On a six-rotor drone, each side has two booms, which meet at its middle motor. Each boom is carried by one arm, and this joint connects the arm to the boom. Both are aluminium tubes 35 mm across with 1 mm walls. The boom runs straight through; the arm meets it at 80.2 degrees, its axis crossing the boom's, and its tube ends 28 mm from that crossing. Power and signal leads turn from the arm into the boom through a flanged nylon bush, 22 mm outside. An end rotor pulls up with 83 N, 492 mm along the boom from the crossing, so up to 41 N m may twist the arm. The joint stays together for life, outdoors, and 400 are needed a year.

Two sockets at 80.2 degrees would waste most of a solid block, and 400 a year justify a wax tool. So it is an A356 investment casting, with the bores finished by machining and the outside painted.

Both bores are 35.4 mm, leaving 0.2 mm of glue a side. The boom's sleeve is 84 mm long. The branch reaches 85 mm from the crossing and so holds 57 mm of arm tube. In that bond, 41 N m at a radius of 17.5 mm is spread over 6,270 mm², only 0.4 MPa. The walls are 2.3 and 2.0 mm, and the twist alone stresses the branch to about 10 MPa.

A 26 mm passage joins the bores and takes the bush. The mouths open to 36.2 mm, so the tubes don't scrape off the glue. Six small pads carry M3 threads; their screws enter holes in the tubes and hold them if a bond lets go.

The model, in build123d:

```python
"""Tee."""

import functools
import math
from build123d import *

BANK_TILT = 8
BOOM_SWEEP = 10
ARM_RISE = 20
SLEEVE_D = 39
TEE_D, TEE_BORE, TEE_RUN, TEE_BRANCH, TEE_STOP, TEE_WAY = 40, 35.4, 42, 85, 28, 26
TEE_MOUTH, TEE_LEAD_IN = 36.2, 2
TEE_PINS, TEE_ARM_PIN, TEE_PAD_D, TEE_PAD = 30, 66, 9, 21.5
TEE_ANGLE = math.degrees(math.acos(math.sin(math.radians(BOOM_SWEEP)) * math.cos(math.radians(ARM_RISE - BANK_TILT))))
DOWN = (Align.CENTER, Align.CENTER, Align.MAX)
FLIP = Rot(180, 0, 0)


def polar(r, angle):
    return r * math.cos(math.radians(angle)), r * math.sin(math.radians(angle))


def sink(d, depth):
    Cylinder(d / 2, depth, align=DOWN, mode=Mode.SUBTRACT)


def radial(r, z, angle=0):
    """A place on a cylinder about z, facing outward."""
    return Rot(0, 0, angle) * Pos(r, 0, z) * Rot(0, 90, 0)


TEE_SCREWS = [Pos(*xy) * turn * Pos(0, 0, TEE_PAD) for xy in ((-TEE_PINS, 0), (TEE_PINS, 0), polar(TEE_ARM_PIN, TEE_ANGLE)) for turn in (Location(), FLIP)]
TEE_LEG = radial(TEE_BRANCH, 0, TEE_ANGLE)


def tee_outside():
    """The boom runs along x; the branch takes the arm."""
    with BuildPart() as tee:
        Cylinder(TEE_D / 2, 2 * TEE_RUN, rotation=(0, 90, 0))
        with Locations(TEE_LEG):
            Cylinder(SLEEVE_D / 2 + 0.2, TEE_BRANCH, align=DOWN)
        with Locations(*TEE_SCREWS):
            Cone(TEE_PAD_D / 2 + 1, TEE_PAD_D / 2, 4, align=DOWN)
    return tee.part


def tee_branch_bore():
    with BuildPart() as bore:
        with Locations(TEE_LEG):
            Cone(TEE_BORE / 2, TEE_MOUTH / 2, TEE_LEAD_IN, align=DOWN)
            Cylinder(TEE_BORE / 2, TEE_BRANCH - TEE_STOP, align=DOWN)
            Cylinder(TEE_WAY / 2, TEE_BRANCH - 8, align=DOWN)
    return bore.part


@functools.cache
def make_tee():
    with BuildPart() as tee:
        add(tee_outside())
        add(tee_branch_bore(), mode=Mode.SUBTRACT)
        Cylinder(TEE_BORE / 2, 2 * TEE_RUN, rotation=(0, 90, 0), mode=Mode.SUBTRACT)
        with Locations(radial(TEE_RUN, 0), radial(TEE_RUN, 0, 180)):
            Cone(TEE_BORE / 2, TEE_MOUTH / 2, TEE_LEAD_IN, align=DOWN, mode=Mode.SUBTRACT)
        with Locations(*TEE_SCREWS):
            sink(3, 6)
    return tee.part


result = make_tee()
```
